The control panel of a robotic mower has a small LED display under a window. The window keeps rain out of the panel's opening. Positions are from the opening's centre; depths are from the top face of the panel's floor.

- Opening: 52 × 22 mm, in a plastic floor 2.5 mm thick.
- The display's face lies 1.6 mm deep, inside the opening.
- A keypad film, 0.5 mm thick, is stuck flat on the floor afterwards, with the same opening.
- The nearest key opening begins 24.7 mm from the centre along the short side; the floor ends at 39 mm along the long side.
- A finger may push with 10 N, and must not reach the display.
- Sun, rain and hosing.
- 60,000 are needed a year.

The film has to lie flat, so the lens must end level with the floor. It can therefore only be as thick as the 1.6 mm above the display allows, less room to bend.

I take 1 mm polycarbonate, which is clear and does not shatter. Plain polycarbonate yellows and grows brittle in the sun, so the sheet must be a UV-stabilised grade. Treated as a plate resting on its edges, it bends by 0.185 × 10 × 22²/(2,300 × 1³) = 0.4 mm under the finger, and 0.6 mm is free.

The outline is 58 × 28 mm with 2 mm corners. That laps the opening by 3 mm all round, which gives the adhesive a closed band against water. The film then covers this band and hides the joint. For the lens to end level, the floor needs a recess round the opening, 58.4 × 28.4 mm and 1.08 mm deep: that leaves 0.2 mm of play on each side and 0.08 mm for the adhesive, with 1.42 mm of floor under it.

A flat sheet part needs no mould, so it is cut with a steel-rule die.

The part in build123d (millimetres):

```python
"""Display lens. Bonded in the panel's floor, under the edge of the film.

The opening's centre is at x = 0, y = -197. z = 0 is the lens's underside, 1 mm below the floor's top face; z runs upward.
"""

import math
from build123d import *

def oblong(width, length, radius=0, x=0, y=0):
    return [(x + i * width / 2, y + j * length / 2, radius) for i, j in ((1, -1), (1, 1), (-1, 1), (-1, -1))]


DISPLAY_Y, DISPLAY, LENS_LAP, LENS_THICK = -197, (52, 22), 3, 1
LENS_PLAN = oblong(*[size + 2 * LENS_LAP for size in DISPLAY], 2, 0, DISPLAY_Y)


def strokes(corners, z=0):
    """The lines (start, end) and arcs (start, middle, end) round corners (x, y, radius)."""
    spots, ends, runs = [Vector(c[0], c[1], z) for c in corners], [], []
    for k, spot in enumerate(spots):
        back, on = (spots[k - 1] - spot).normalized(), (spots[(k + 1) % len(spots)] - spot).normalized()
        radius, half = corners[k][2] if len(corners[k]) > 2 else 0, math.radians(back.get_angle(on)) / 2
        leg = radius / math.tan(half)
        ends.append((spot + back * leg, spot + (back + on).normalized() * (radius / math.sin(half) - radius), spot + on * leg) if radius else (spot,))
    for corner, following in zip(ends, ends[1:] + ends[:1]):
        runs += [corner] * (len(corner) == 3) + [(corner[-1], following[0])]
    return runs


def edge(run):
    return Edge.make_three_point_arc(*run) if len(run) == 3 else Edge.make_line(*run)


def outline(corners, z=0):
    return Wire([edge(run) for run in strokes(corners, z)])


with BuildPart() as lens:
    with BuildSketch():
        add(Face(outline(LENS_PLAN)))
    extrude(amount=LENS_THICK)

result = lens.part
```
